A hand valve needs a spindle that turns half a turn of its knob into a short, firm stroke.

- Datum: the spindle's lower end face, valve shut, z up.
- Below: a plastic button, whose 8 mm stem stands up to z = 2 and takes 750 N.
- Around: a stainless bonnet, bored 15 mm up to z = 4.75, then threaded to suit the spindle up to z = 18.8.
- On the bonnet: a fixed indicator disc with a 9.8 mm hole, z = 18.8 to 19.8.
- Above: the knob's web, z = 20.7 to 25.7, closed on top by a film. The knob needs a positive drive and a shoulder to sit on.
- Stroke 0.7 to 0.8 mm in 180°; the setting must hold itself, and the spindle must not unscrew out of the valve.
- Torque up to 2 N m, dry side, clean room. Make 2,400 a year.

Half a turn for about 0.75 mm means a 1.5 mm pitch, so the thread is M12 × 1.5. Its lead angle is about 2.5°, far below the friction angle, and it stays where the hand leaves it.

The spindle is turned from 303 bar. It runs in a stainless bonnet, a pair that galls, so it is silver plated.

The foot is 14.9 across and 4 high. It is guided in the 15 mm bore and meets the bonnet's shoulder after 0.75 mm, which sets full opening. Being wider than the thread, it goes in from below and cannot unscrew out. A recess 8.2 wide and 2 deep takes the button's stem.

The thread ends at z = 17.5 and so stays inside the bonnet even when open. Above it a 9.4 mm neck passes the disc and forms the knob's shoulder. A 7 mm square, milled on an 8.4 mm round, drives the knob and ends 0.1 mm under the film.

CAD program (FreeCAD, mm):

```python
"""Spindle."""

import FreeCAD as App
import Part
from FreeCAD import Vector

EDGE = 0.3  # broken edges
V_LIP_Z = 22
FOIL = 0.15
V_PLIES = 2
BUTTON_STEM = 8
BUTTON_H = 5
BUTTON_SUNK = 2
SPINDLE_D = 12
FOOT_D, FOOT_H, SPINDLE_NECK, SPINDLE_THREAD = 15, 4, 9.4, (7, 17.5)
STEM_D = 8.4
STEM_AF = 7
WHEEL_Z = 33
WHEEL_H = 18.5
WHEEL_WEB_Z = 13
FACE_T = 0.5
BUTTON_Z = V_LIP_Z + V_PLIES * FOIL
SPINDLE_Z = BUTTON_Z + BUTTON_H - BUTTON_SUNK
SPINDLE_L = WHEEL_Z + WHEEL_H - FACE_T - 0.1 - SPINDLE_Z
STEM_Z = WHEEL_Z + WHEEL_WEB_Z - SPINDLE_Z


def disc(d, z0, z1):
    return Part.makeCylinder(d / 2, z1 - z0, Vector(0, 0, z0))


def rim(piece, d, z):
    """The round edge of diameter d at height z."""
    circles = [e for e in piece.Edges if isinstance(e.Curve, Part.Circle)]
    return [e for e in circles
            if abs(2 * e.Curve.Radius - d) < 0.01 and (e.Curve.Center - Vector(0, 0, z)).Length < 0.01]


spindle = disc(FOOT_D - 0.1, 0, FOOT_H).multiFuse([
    disc(SPINDLE_NECK, FOOT_H, STEM_Z),  # thread relief, and the shoulder under the knob
    disc(SPINDLE_D, *SPINDLE_THREAD),
    disc(STEM_D, STEM_Z, SPINDLE_L),
]).removeSplitter()
spindle = spindle.makeChamfer(1, rim(spindle, SPINDLE_D, SPINDLE_THREAD[1]))
spindle = spindle.makeChamfer(EDGE, rim(spindle, STEM_D, SPINDLE_L))
spindle = spindle.cut(disc(BUTTON_STEM + 0.2, 0, BUTTON_SUNK))
flat = Part.makeBox(STEM_D, STEM_D, SPINDLE_L, Vector(STEM_AF / 2, -STEM_D / 2, STEM_Z))
for i in range(4):
    spindle = spindle.cut(flat.rotated(Vector(0, 0, 0), Vector(0, 0, 1), 90 * i))

result = spindle.removeSplitter()
Part.show(result)
```
